We need the shaft of a small finger hinge in a robot hand, 1,500 a year. Measured from the hinge's middle, it passes through a 2.5 mm thick link tongue with a 3.53 mm hexagon bore, a gear on one side (3.55 hexagon) and an encoder magnet on the other (3.52 hexagon). Its ends turn in two bushes of 3.00 mm bore, reamed 2 mm deep and drilled 0.5 mm deeper at 2.8 mm, whose inner faces lie 3.5 mm either side of the middle; a 0.2 mm shim goes between shaft and bush on the magnet's side, and 0.04 mm of end float must remain. The gear passes up to 1.08 N m to the tongue and loads one end with about 200 N. The joint swings through 110 degrees at most, greased, in a dry room.

Gear, tongue and magnet must all turn with the shaft, so I keep the bar's hexagon and turn only the ends. At 3.5 mm across flats, 1.08 N m gives about 1,080 / (0.19 × 3.5³) = 133 MPa of shear.

The journals are 2.97 mm, which leaves 0.03 of play, and 2.02 long. With 200 N on 3 × 1.62 mm, the lead-in and the undercut left out, the bush sees 41 MPa. The shoulders stand 6.76 apart: 7.00 between the bushes, less the shim and the float. Both ends are alike, so the shaft cannot go in the wrong way round.

It is turned from stainless 420 hexagon bar and hardened, because it rubs in its bushes. Journals and flats are ground afterwards, since hardening moves them by more than the play allows. A grinding wheel cannot leave a sharp corner between journal and shoulder: a radius of 0.1 there would ride on the bush's edge and hold the shoulder about 0.05 off, more than the whole end float. So each journal has an undercut at its shoulder, 0.2 wide and 0.1 deep. Its outer side slopes, so that the shim doesn't drop into it. The hexagon's corners are bevelled at the shoulders, and the tips have a 0.2 lead-in for the bushes.

The model, in FreeCAD:

```python
"""Hinge shaft small. It lies along z; the origin is its own middle, 0.1 mm from the hinge's middle toward the gear."""

import math
import FreeCAD as App
import Part
from FreeCAD import Vector

SLOT, HEXAGON, JOURNAL = 3.5, 3.5, 3
JOURNAL_L, JOURNAL_PLAY, END_FLOAT = 2, 0.03, 0.04  # the shaft runs in two bronze bushes: 41 MPa with 200 N on one end
END_SHIM = 0.2
UNDERCUT = (0.2, 0.1)  # width and depth, at each shoulder, for the grinding wheel's edge


def hexagon(flats, z):
    radius = flats / 2 / math.cos(math.radians(30))
    angles = [math.radians(60 * i) for i in range(6)]
    points = [Vector(radius * math.cos(a), radius * math.sin(a), z) for a in angles]
    return Part.Face(Part.makePolygon(points + points[:1]))


def lathe(profile):
    """A profile of (length, radius) revolved about z."""
    points = [Vector(0, r, z) for z, r in profile]
    face = Part.Face(Part.makePolygon(points + points[:1]))
    return face.revolve(Vector(0, 0, 0), Vector(0, 0, 1), 360)


def shaft_profile():
    """(z, radius) of the hinge shaft's turned end, from its tip to the hexagon."""
    middle = SLOT - END_SHIM / 2
    end, shoulder, journal = middle + JOURNAL_L, middle - END_FLOAT / 2, (JOURNAL - JOURNAL_PLAY) / 2
    width, depth = UNDERCUT
    return [
        (end, journal - 0.2),
        (end - 0.2, journal),
        (shoulder + width, journal),
        (shoulder + width - depth, journal - depth),
        (shoulder, journal - depth),
        (shoulder, HEXAGON / 2 + 0.1),
        (shoulder - 0.35, HEXAGON / 2 + 0.45),
    ]


end = shaft_profile()
tip = end[0][0]
bar = hexagon(HEXAGON, -tip).extrude(Vector(0, 0, 2 * tip))
turned = lathe([(tip, 0), *end, *((-z, r) for z, r in end[::-1]), (-tip, 0)])
shaft = bar.common(turned)

result = shaft
Part.show(result)
```
